The arm of a tool changer carries its maker's name and data on a flat aluminium face, where coolant and chips reach it. 300 plates are needed a year.

Taken from the plate's centre:
- Four grooved drive studs, 2 mm in diameter and 5 mm long, on a grid 52.5 mm long and 33 mm wide; their holes in the arm are 6 mm deep
- The face drops away 31.5 mm to the left
- A cover's flange begins 34.5 mm to the right
- A screw's counterbore begins 21.5 mm below
- It carries no load, but must lie flat and stay legible

With no load to carry, thin sheet is enough: aluminium 5052, 0.5 mm thick, laser cut and anodised blue against coolant. That thickness also leaves the 5 mm studs 4.5 mm of grip.

The outline is 60 × 40 mm. It stops 1.5 mm short of both the step on the left and the counterbore below, and 4.5 mm short of the flange on the right, so the whole plate rests on the flat face. The stud holes then lie 3.75 mm in from the short sides and 3.5 mm from the long ones.

Holes are 2.2 mm, which lets the studs pass freely and bite only in the arm. They are also over four times the sheet's thickness, so the laser cuts them cleanly. Corners are rounded to 1 mm to spare the fitter's hands.

The part in build123d (millimetres):

```python
"""Nameplate."""

from build123d import *

PLATE_L = 60
PLATE_W = 40
PLATE_T = 0.5
PLATE_R = 1
RIVET_GRID = (52.5, 33)
RIVET_CLEAR = 2.2
PLATE_HOLES = [(i * RIVET_GRID[0] / 2, j * RIVET_GRID[1] / 2) for i, j in ((-1, -1), (-1, 1), (1, 1), (1, -1))]

with BuildPart() as plate:
    with BuildSketch():
        RectangleRounded(PLATE_L, PLATE_W, PLATE_R)
        with Locations(PLATE_HOLES):
            Circle(RIVET_CLEAR / 2, mode=Mode.SUBTRACT)
    extrude(amount=PLATE_T)

result = plate.part
```
